We need a carrier for three circuit boards inside a rover's body. Datum: the body's centre line above the wheel suspension axis; x across, y rearward, in mm.

It rests on four M3 points at (±53, -40) and (±53, 150) and is lowered in through an opening 121 wide. Boards, each on four M3 standoffs 8 long:
- two of 54 x 96 at (±29, 68), holes at ±23 and ±44 from the middle;
- one of 94 x 74 at (0, 158), holes at ±43 and ±33.

Motor and battery leads rise from below in front of the boards. They need ways through and places to tie them near y = -20, and also along both long edges near y = -10, 61 and 132. The boards and leads weigh a few hundred grams; the rover jolts over stones. Keep it light. Two a year.

The opening sets the width: 118 mm passes 121 with 1.5 mm to spare on each side. The length runs from y = -46, just ahead of the front screws, to y = 200, past the rear board's edge at 195.

A flat plate does the job, so I laser-cut it from 2 mm 5052 aluminium. Twelve 4.2 mm holes, drilled afterwards, take clinched standoffs, so no loose nuts lie under the boards. Clinching wants 6 mm from a hole's middle to the nearest edge, or the edge bulges and the grip weakens. The holes at (±43, 125) therefore set where the edge windows near y = 132 start. Centred on their ties, like those at y = 61, these windows would start at y = 122 and leave only 5 mm. They start at y = 127, which leaves 6.4 mm, and run to 142, so the ties still go through.

Windows do two jobs. In front, six of them leave bars 4 mm wide, between which the leads come up and to which they are tied. Small windows along the edges leave the same 4 mm strip for ties at y = 61 and 132. Larger ones under the boards only save mass. Together they remove about 102 of 290 cm², which brings the plate from 156 g to about 100 g. Their corners have a 3 mm radius. Sharp edges could chafe through the leads' insulation as the rover jolts and short the battery to the plate, so all edges of the windows and the outline are broken by 0.3 mm on both faces. The standoffs' holes stay sharp, as clinching wants them.

The part in FreeCAD (millimetres):

```python
"""Tray."""

import FreeCAD as App
import Part
from FreeCAD import Vector

CLEARANCE = {2: 2.4, 2.5: 2.9, 3: 3.4, 4: 4.5, 5: 5.5}  # ISO 273 medium
EDGE_BREAK = 0.3  # chamfer on the edges that leads may rub on


def both(*points):
    """The points and their mirror images across x = 0."""
    return [(side * x, *rest) for x, *rest in points for side in (1, -1)]


SHELF_Z = 215
BELLY_Z = 132
RIBS = [(-40, SHELF_Z), (60, BELLY_Z), (150, BELLY_Z)]
STANDOFF_SHANK = 4.2
TRAY_THICK = 2
TRAY_HALF = 59
TRAY_FRONT = -46
TRAY_REAR = 200
TRAY_SCREWS = both((53, RIBS[0][0]), (53, RIBS[2][0]))
TIE_BAR, TIE_BARS = 4, [0, 16, 42, 53]  # width and x of the bars that the leads are tied to
EDGE_TIES = (-10, 61, 132)  # y of the ties along the tray's edges
EDGE_WINDOWS = [(EDGE_TIES[1], 20), (EDGE_TIES[2] + 2.5, 15)]  # middle and length; the rear ones keep clear of the clinched standoffs
TRAY_WINDOWS = [*both(*[((a + b) / 2, -10, b - a - TIE_BAR, 48) for a, b in zip(TIE_BARS, TIE_BARS[1:])]), *both((29, 68, 26, 66)), (0, 158, 56, 44),
                *both(*[(TRAY_HALF - TIE_BAR - 3.5, y, 7, length) for y, length in EDGE_WINDOWS])]  # middle, width, length
DRIVE_BOARD_AT = both((29, 68))
POWER_BOARD_AT = (0, 158)
DRIVE_BOARD_HOLES = both((23, -44), (23, 44))
POWER_BOARD_HOLES = both((43, -33), (43, 33))
TRAY_STANDOFFS = ([(u + x, v + y) for u, v in DRIVE_BOARD_AT for x, y in DRIVE_BOARD_HOLES]
                  + [(x, POWER_BOARD_AT[1] + y) for x, y in POWER_BOARD_HOLES])


def rounded_plate(x, y, width, length, radius):
    """A plate as thick as the tray, with its middle at x, y and rounded corners."""
    plate = Part.makeBox(width, length, TRAY_THICK, Vector(x - width / 2, y - length / 2, 0))
    corners = [e for e in plate.Edges if e.BoundBox.ZLength > TRAY_THICK / 2]
    return plate.makeFillet(radius, corners)


def drill(points, diameter):
    return [Part.makeCylinder(diameter / 2, TRAY_THICK, Vector(x, y, 0)) for x, y in points]


tray = rounded_plate(0, (TRAY_FRONT + TRAY_REAR) / 2, 2 * TRAY_HALF, TRAY_REAR - TRAY_FRONT, 4)
tray = tray.cut([rounded_plate(x, y, width, length, 3) for x, y, width, length in TRAY_WINDOWS])
tray = tray.Solids[0]
rims = [e for e in tray.Edges if e.BoundBox.ZLength < TRAY_THICK / 2]
tray = tray.makeChamfer(EDGE_BREAK, rims)  # before the holes, which stay sharp for clinching
tray = tray.cut(drill(TRAY_SCREWS, CLEARANCE[3]) + drill(TRAY_STANDOFFS, STANDOFF_SHANK))

result = tray
Part.show(result)
```
